Six soft bushes carry a floating camera deck on a drone and keep rotor shake out of the picture. This is the one below the deck.

- Gap from the frame plate up to the deck: 8 mm.
- Deck: 2.5 mm thick, with a 9 mm hole. A matching bush fills the upper half of that hole.
- A 6 mm metal sleeve passes through on the axis.
- The upper bush presses down with 12 N and has a stiffness of 12 N/mm.
- Floating mass: 1.95 kg on six pairs. The deck should bounce below 50 Hz, since the rotors shake it from 125 Hz up.
- It must stay in contact while the deck moves 1 mm either way.
- Room: 16 mm diameter.
- 1,200 a year.

To stay in contact over 1 mm of travel, the bush must be squeezed by more than that at rest. It is moulded 9.5 mm tall and sits in 8 mm, so it is pressed 1.5 mm. Against 12 N, that asks for 12 / 1.5 = 8 N/mm.

With the upper bush a pair gives 20 N/mm, and six pairs 120. On 1.95 kg that is √(120,000 / 1.95) / 2π = 39 Hz, under the limit, before the necks' grip on the sleeve is counted. Silicone of 20 Shore A, 14 mm across, is meant to give this stiffness; samples must be measured.

A 9.4 mm neck, 1.25 mm long, pushes into the deck's 9 mm hole and stays there during assembly. It fills half the deck's thickness and keeps deck and sleeve apart. The bore is 6.2 mm, but in the deck's hole the neck's part of it closes to about 5.7 mm and grips the sleeve. With a shear modulus of about 0.23 MPa, each neck then adds up to 2π × 0.23 × 1.25 / ln(9 / 6) = 4.5 N/mm for small shakes. That makes 29 N/mm a pair, 174 for six, and √(174,000 / 1.95) / 2π = 48 Hz: still under the limit, but only just. So the samples must be measured in pairs, in a 9 mm hole and on the sleeve. The body tapers to 12 mm at its foot, which eases it from the mould.

CAD program (FreeCAD, mm):

```python
"""Lower gel, at its free height and drawn upside down: the deck's underside is z = 0, the neck points down and the foot is on top."""

import FreeCAD as App
import Part
from FreeCAD import Vector

GEL_D = 14
GEL_LOW = 8
GEL_NECK = 9
SLEEVE_D = 6
DECK_T = 2.5
GEL_PLAY = 0.2
GEL_GRIP = 0.4
LOW_SQUEEZE = 1.5


def section(points):
    """Half of a turned piece, from (radius, height) points."""
    corners = [Vector(r, 0, z) for r, z in points]
    return Part.Face(Part.makePolygon(corners + corners[:1]))


height = GEL_LOW + LOW_SQUEEZE

r, bore, neck = GEL_D / 2, (SLEEVE_D + GEL_PLAY) / 2, (GEL_NECK + GEL_GRIP) / 2
gel = section([(bore, -DECK_T / 2), (neck, -DECK_T / 2), (neck, 0), (r, 0), (r - 1, height), (bore, height)]).revolve(Vector(0, 0, 0), Vector(0, 0, 1), 360)

result = gel
Part.show(result)
```
